Job: hold a 1.3 kg keyboard in front of a standing operator's desk, and survive 500 N from someone leaning anywhere on it, corners included.

Measure out from the desk's front face, up from the desk flange's lower edge, and along from the tray's middle.

- The desk's front flange is 70 high and takes three M5 screws, 35 up, at 170 left, in the middle and 170 right.
- Two arms, 8 wide, reach 228 out. Their tops are 3 below the flange's lower edge and their middles 150 left and right. They have M3 threads 38 and 178 out. They are welded, so their height varies by a millimetre or two.
- The keyboard is 470 long and 240 deep. It has two M4 threads underneath, 133 out, at 160 left and 140 right.

Annual need: 40.

The corners decide it. The tray is as long as the keyboard, 470, so each end overhangs its arm by 81. There 500 N makes 40 N m. I bend the front edge down into a lip 25 deep. Lip and adjoining sheet then see about 85 MPa; 5052-H32 yields near 190. If only 100 mm of a flat 3 mm sheet shared the load, it would see about 270.

The tray is 3 mm 5052, laser-cut and bent twice at 4 mm inside radius. At the back it turns up 52 against the desk. The screw holes there are upright slots, 9.5 x 5.5, so the tray can settle on the arms, 2 mm either way, before it is tightened.

Four M3 holes over the arms are countersunk, so the heads stay flush under the keyboard. Two 4.5 holes take the keyboard's own screws from below.

The model, in CadQuery:

```python
"""Keyboard tray. It lies on the two arms, and its lip carries the front edge between them; the slots let it find their height.
x runs out, y to the operator's right and z up. The desk's front face is at x = 692, the tray's middle at y = 960, the desk flange's lower edge at z = 815."""

import cadquery as cq


def grid(us, vs):
    return [(u, v) for u in us for v in vs]


def both(u, about=0):
    return (about - u, about + u)


def moved(points, du=0, dv=0):
    return [(u + du, v + dv) for u, v in points]


CLEAR = {2.5: 2.9, 3: 3.4, 4: 4.5, 5: 5.5, 6: 6.6, 8: 9, 10: 11, 12: 13, 16: 17}
DESK_X = (538, 692)
DESK_Z = (815, 885)
TRAY_OUT, TRAY_Y, TRAY_T, TRAY_SCREWS = 930, (725, 1195), 3, grid((790, 960, 1130), (850,))
TRAY_LIP = 25
TRAY_SLOT = 9.5
TRAY_ARM_Y = both(150, sum(TRAY_Y) / 2)
TRAY_ARM_SCREW_X = (730, 870)
KEYBOARD_AT, KEYBOARD_SCREWS = (825, 950), grid((0,), both(150))

TRAY_Z = (DESK_Z[0] - TRAY_T, DESK_Z[0])
TRAY_TOP = 864
BEND = 4  # inside radius

back, front = DESK_X[1], TRAY_OUT
low, high = TRAY_Z
lip = high - TRAY_LIP
outer = BEND + TRAY_T

# Folded sheet
part = (
    cq.Workplane("XZ", origin=(0, TRAY_Y[0], 0))
    .moveTo(back, TRAY_TOP)
    .lineTo(back, low + outer)
    .tangentArcPoint((back + outer, low), relative=False)
    .lineTo(front - BEND, low)
    .tangentArcPoint((front, low - BEND), relative=False)
    .lineTo(front, lip)
    .lineTo(front + TRAY_T, lip)
    .lineTo(front + TRAY_T, low - BEND)
    .tangentArcPoint((front - BEND, high), relative=False)
    .lineTo(back + outer, high)
    .tangentArcPoint((back + TRAY_T, low + outer), relative=False)
    .lineTo(back + TRAY_T, TRAY_TOP)
    .close()
    .extrude(-(TRAY_Y[1] - TRAY_Y[0]))
)

# Slots for the desk screws
part = part.cut(
    cq.Workplane("YZ", origin=(back, 0, 0))
    .pushPoints(TRAY_SCREWS)
    .slot2D(TRAY_SLOT, CLEAR[5], 90)
    .extrude(TRAY_T)
)

# Keyboard holes, and holes for ISO 10642 screws into the arms
top = cq.Workplane("XY", origin=(0, 0, high))
result = (
    part.copyWorkplane(top)
    .pushPoints(moved(KEYBOARD_SCREWS, *KEYBOARD_AT))
    .hole(CLEAR[4])
    .copyWorkplane(top)
    .pushPoints(grid(TRAY_ARM_SCREW_X, TRAY_ARM_Y))
    .cskHole(CLEAR[3], 2.24 * 3, 90)
)
```
